The chain-oil tank on a forestry saw needs a closure that a man in gloves can open and shut without a tool. It screws into a steel filler neck with an M24 x 1.5 internal thread. Taking the neck's top face as zero, the thread runs 13 mm down, and the rim round it is 38 mm across. The deck, a flat sheet, lies 5.5 mm below that face. A small pump draws oil from the tank all the time the saw runs, so air has to get in behind it. Expect rain, sawdust and vibration; there's no pressure and no load but the hand's. Nothing stands close above the neck. 300 a year.

Gloves decide the head: 46 mm across and 9 mm high, it stands 4 mm out beyond the neck's rim all round, so fingers close on its edge clear of the rim. They don't get under it, with the deck 5.5 mm below, so all the grip is on the edge. Gloves wet with chain oil slip on a smooth one, so its upright 4 mm have a coarse straight knurl: 96 grooves of 1.5 mm pitch, 0.6 mm deep, which run out in the rounding above. The edge is rounded by 2.5 mm, and the top slopes down to it from a flat 20 mm across.

The threaded part is 7 mm long, over four turns, which is plenty for hand force and quick to undo. Between thread and head lies a relief of 21.5 mm diameter, 3 mm long. It is below the thread's root, so the tool runs out and the head seats flat on the rim.

A vent lets air in as the pump draws: a 3 mm hole from below, 15 mm deep, meets a 2 mm cross hole drilled from the head's edge to the middle, 3 mm above the head's underside. The upright hole is the wider one and goes 1 mm past the cross hole, so the two are sure to meet. It also lets a little rain in, and oil out if the tank is laid on its side, which I accept for a cap in one piece. Sawdust I can't accept, and it is why the vent opens at the side: into a hole that opens upward dust falls and cakes with the oil, and once it is plugged the pump starves and the chain runs dry.

It is turned from 6061 bar in the lathe, thread, knurl and vent included; only the vent's cross hole is drilled afterwards. Aluminium doesn't rust and needs no mould.

CAD program (CadQuery, mm):

```python
"""Oil cap. Z points up, and the neck's top face, on which the head seats, is at Z = 7."""

import math
import cadquery as cq

OIL_THREAD = 24
KNURLS, KNURL_CUT, KNURL_AT = 96, 1, 23.1  # pitch 1.5; a square of this side, corner inward at this radius, cuts each groove 0.6 deep


def make_oil_cap():
    r = OIL_THREAD / 2
    slope = math.atan2(16 - 14, 23 - 10)
    setback = 2.5 * math.tan((math.pi / 2 - slope) / 2)  # from the head's upper corner to the ends of its 2.5 rounding
    cap = (
        cq.Workplane("XZ")
        .polyline([
            (0, -3), (r - 1, -3), (r, -2), (r, 4), (10.75, 4), (10.75, 7),
            (22.5, 7), (23, 7.5),
        ])
        .lineTo(23, 14 - setback)
        .tangentArcPoint(
            (23 - setback * math.cos(slope), 14 + setback * math.sin(slope)), relative=False
        )
        .lineTo(10, 16)
        .lineTo(0, 16)
        .close()
        .revolve(360, (0, 0, 0), (0, 1, 0))
    )

    blind = (
        cq.Workplane("XZ", origin=(0, 0, -3))
        .polyline([(0, 0), (1.5, 0), (1.5, 15), (0, 15 + 1.5 / math.tan(math.radians(70)))])
        .close()
        .revolve(360, (0, 0, 0), (0, 1, 0))
    )
    # the cross hole opens at the head's edge, where no sawdust falls in
    through = cq.Workplane("YZ", origin=(-24, 0, 10)).circle(1).extrude(24)

    knurls = (
        cq.Workplane("XY")
        .polarArray(KNURL_AT, 180 / KNURLS, 360, KNURLS)
        .polygon(4, KNURL_CUT * math.sqrt(2))
        .extrude(25, both=True)
    )
    return cap.cut(blind).cut(through).cut(knurls)


result = make_oil_cap()
```
